Thirty ducts a year are needed for the lengthwise thrusters of an underwater vehicle, to guide water through the propeller and shield its blades. Take the motor-side face of the three-spoked support wheel as zero, aft positive. The wheel is 119.9 mm across and 12 mm thick, with an M4 thread in each spoke's end, 6 mm aft. The propeller is 111 mm across, its blades centred 28 mm aft, and pushes about 50 N ahead, less astern. Behind it, a set of fixed vanes 113.7 mm across slides in from aft and has two opposite M4 threads 55 mm aft. A guard tube leaves a radius of 76 mm free. The duct lives in fresh and sea water.

The duct is a round body that must stay true round the blades and needs no coating in the sea. I turn it from acetal tube, which avoids a mould for thirty a year.

The throat is 114 mm across, leaving 1.5 mm round the propeller and a sliding fit for the vanes. Ahead of it the bore steps up to 120.2 mm and drops over the support wheel. The step stops against the wheel's aft face, so it sets the duct's position, and three sunk M4 screws hold it.

The mouth starts 23 mm ahead of the wheel and opens in a rounded flare to lead water in. Outside, the duct tapers from 150 mm to 122 mm. That leaves about 10 mm of wall for the wheel's screws and 4 mm at the outlet, and stays within the 76 mm radius. Two more sunk screws hold the vanes. A fine groove and two dimples mark the outside.

The model, in build123d:

```python
"""Duct. z runs aft along its axis; the wheel's motor-side face, the brief's zero, lies at z = 138 (NOSE_FACE)."""

from build123d import *

CLEAR = {3: 3.4, 4: 4.5, 5: 5.5, 6: 6.6}
SUNK_HEAD = 2.24
TUNNEL_R = 60
NOSE_FACE = 138
SPIDER_T = 12
THROAT_R = 57
SPIDER_END = NOSE_FACE + SPIDER_T
SPOKES = (90, 210, 330)
DUCT_FROM, DUCT_TO, DUCT_INLET_R, DUCT_OUTLET_R, DUCT_SEAM = 115, 201, 75, 61, 167
SEAM_HOLES, SEAM_HOLE_D, SEAM_HOLE_DEEP = (35, 215), 6, 3
VANE_SCREWS = 193
DOWN = (Align.CENTER, Align.CENTER, Align.MAX)
X = Vector(1, 0, 0)
Z = Vector(0, 0, 1)


def at(point, way=Z, x=None):
    return Plane(point, x_dir=x, z_dir=way).location


def radial(r, z, angles):
    return [Rot(0, 0, a) * at((r, 0, z), X, Z) for a in angles]


def outline(points, plane=Plane.XZ):
    """A closed outline through (u, v); a third number rounds that corner."""
    with BuildSketch(plane) as sketch:
        Polygon(*[p[:2] for p in points], align=None)
        for u, v, r in (p for p in points if len(p) > 2):
            fillet(sketch.vertices().sort_by_distance((u, v, 0))[0], r)
    return sketch.sketch


def drill(places, d, depth, above=0):
    with Locations(*[p * Pos(0, 0, above) for p in places]):
        Cylinder(d / 2, depth + above, align=DOWN, mode=Mode.SUBTRACT)


def dimple(places, d, depth, above=0):
    """A shallow hole that ends in the drill's point."""
    drill(places, d, depth, above)
    with Locations(*[p * Pos(0, 0, -depth) for p in places]):
        Cone(0, d / 2, 0.3 * d, align=DOWN, mode=Mode.SUBTRACT)


def countersink(places, m, depth, above=0):
    rim = SUNK_HEAD * m / 2
    drill(places, CLEAR[m], depth)
    with Locations(*[p * Pos(0, 0, above) for p in places]):
        Cone(m / 2, rim + above, rim + above - m / 2, align=DOWN, mode=Mode.SUBTRACT)


def duct_radius(z):
    return DUCT_INLET_R + (DUCT_OUTLET_R - DUCT_INLET_R) * (z - DUCT_FROM) / (DUCT_TO - DUCT_FROM)


SPIDER_MID = NOSE_FACE + SPIDER_T / 2
DUCT_SCREWS = radial(duct_radius(SPIDER_MID) - 0.9, SPIDER_MID, SPOKES)
VANE_BOLTS = radial(duct_radius(VANE_SCREWS) - 0.9, VANE_SCREWS, (0, 180))


def duct_bore(end):
    return [(THROAT_R, end), (THROAT_R, SPIDER_END), (TUNNEL_R + 0.1, SPIDER_END)]


seam = [(duct_radius(DUCT_SEAM - 0.5), DUCT_SEAM - 0.5), (duct_radius(DUCT_SEAM) - 0.8, DUCT_SEAM - 0.5), (duct_radius(DUCT_SEAM) - 0.8, DUCT_SEAM + 0.5), (duct_radius(DUCT_SEAM + 0.5), DUCT_SEAM + 0.5)]
with BuildPart() as duct:
    revolve(outline([(DUCT_INLET_R - 4, DUCT_FROM, 2), (DUCT_INLET_R, DUCT_FROM, 2), *seam, (DUCT_OUTLET_R, DUCT_TO, 1.5), *duct_bore(DUCT_TO), (TUNNEL_R + 0.1, NOSE_FACE - 9, 20)]), Axis.Z)
    countersink(DUCT_SCREWS, 4, 12, above=1.9)
    countersink(VANE_BOLTS, 4, 6, above=1.9)
    dimple(radial(duct_radius(DUCT_SEAM), DUCT_SEAM, SEAM_HOLES), SEAM_HOLE_D, SEAM_HOLE_DEEP, above=1)

result = duct.part
```
